- Passes the push of a ball screw to two cranks that raise a 500 kg lift plate.
- Datum: the part's centre; z along the screw, x across, mm.
- The ball nut's body is 40 diameter. Its 10 thick flange, 62 along x and 48 along y, bears from the -z side and has six M6 clearance holes on a 51 circle, at 0, 45, 135, 180, 225 and 315° from x.
- The cranks' bush flanges face each other at x ±79.
- On each side a shoulder screw, 16 diameter, 50 long, with an M12 end, carries a crank and a rod on its outer 30.
- Force along z: 6 kN in work, 19 kN if the drive runs onto a stop, half to each side, centred at x ±94.
- Greased, indoors. 200 a year.

The stop case sizes the block. Half of 19 kN at 94 mm gives about 890 Nm at the middle, where the nut's bore leaves only 17 mm of width. With 38.1 mm of depth that is 4.1 cm³, so 215 MPa. S235 would be close to its yield there; C45 isn't.

Flat bar of 57.15 x 38.1 needs little milling, and at 200 a year a casting pattern wouldn't pay. The length is 156.6, which leaves 0.7 of side play at each crank.

When lifting, the nut's flange pushes face to face, so its six M6 screws only hold it. If the drive runs onto the lower stop, the nut pulls the other way and they carry the 19 kN, about 3.2 kN each; an M6 screw of class 8.8 has a proof load of 11.6 kN. Their threads are 13 deep.

Each shoulder screw stands 20 deep in a bored 16 mm seat. The seat takes the bending from crank and rod, and the M12 thread behind it only clamps. That thread's drilled hole ends 9 short of the nut's bore. Half-millimetre chamfers lead in nut and screws; the block is blackened.

CAD program (build123d, mm):

```python
"""Crosshead. The ball screw runs along z, the trunnion axis along x."""

import math
from build123d import *

PITCH = {3: 0.5, 4: 0.7, 5: 0.8, 6: 1, 8: 1.25, 10: 1.5, 12: 1.75}
BOTH = (-1, 1)
CRANK_Y = 80
EYE_D = 16
EYE_FLANGE_T = 1
SIDE_PLAY = 0.7
CROSSHEAD_SEAT = 20
TRUNNION_THREAD = 21
NUT_THREAD = 13
NUT_D = 40
NUT_PCD = 51
NUT_ANGLES = (0, 45, 135, 180, 225, 315)
CROSSHEAD_L, CROSSHEAD_H, CROSSHEAD_T = 2 * (CRANK_Y - EYE_FLANGE_T - SIDE_PLAY), 57.15, 38.1
HIGH = (Align.CENTER, Align.CENTER, Align.MAX)
UP, DOWN = (0, 0, 1), (0, 0, -1)


def polar(r, degrees):
    return r * math.cos(math.radians(degrees)), r * math.sin(math.radians(degrees))


def at(origin, z=UP, x=None):
    """A place whose z axis points along z."""
    return Location(Plane(origin, x or ((0, 1, 0) if abs(z[0]) > 0.5 else (1, 0, 0)), z))


def drill(places, d, depth):
    """Holes that go in along -z of each place."""
    with Locations(*places):
        Cylinder(d / 2, depth, align=HIGH, mode=Mode.SUBTRACT)


def blind_tap(places, size, depth):
    """Threads at their major diameter, with the tap drill three pitches deeper."""
    core, deep = round(size - PITCH[size] + 0.01, 1), depth + 3 * PITCH[size]
    drill(places, size, depth)
    drill(places, core, deep)
    with Locations(*[place * Pos(0, 0, -deep) for place in places]):
        Cone(0, core / 2, 0.3 * core, align=HIGH, mode=Mode.SUBTRACT)


NUT_HOLES = [polar(NUT_PCD / 2, a) for a in NUT_ANGLES]


def trunnion_holes(width):
    return [at((s * width / 2, 0, 0), (s, 0, 0)) for s in BOTH]


with BuildPart() as head:
    Box(CROSSHEAD_L, CROSSHEAD_H, CROSSHEAD_T)
    Hole(NUT_D / 2)
    drill(trunnion_holes(CROSSHEAD_L), EYE_D, CROSSHEAD_SEAT)
    circles = head.edges().filter_by(GeomType.CIRCLE)
    chamfer([circles.sort_by(Axis.Z)[0], circles.sort_by(Axis.X)[0], circles.sort_by(Axis.X)[-1]], 0.5)
    blind_tap([at((x, y, -CROSSHEAD_T / 2), DOWN) for x, y in NUT_HOLES], 6, NUT_THREAD)
    blind_tap(trunnion_holes(CROSSHEAD_L - 2 * CROSSHEAD_SEAT), 12, TRUNNION_THREAD)

result = head.part
```
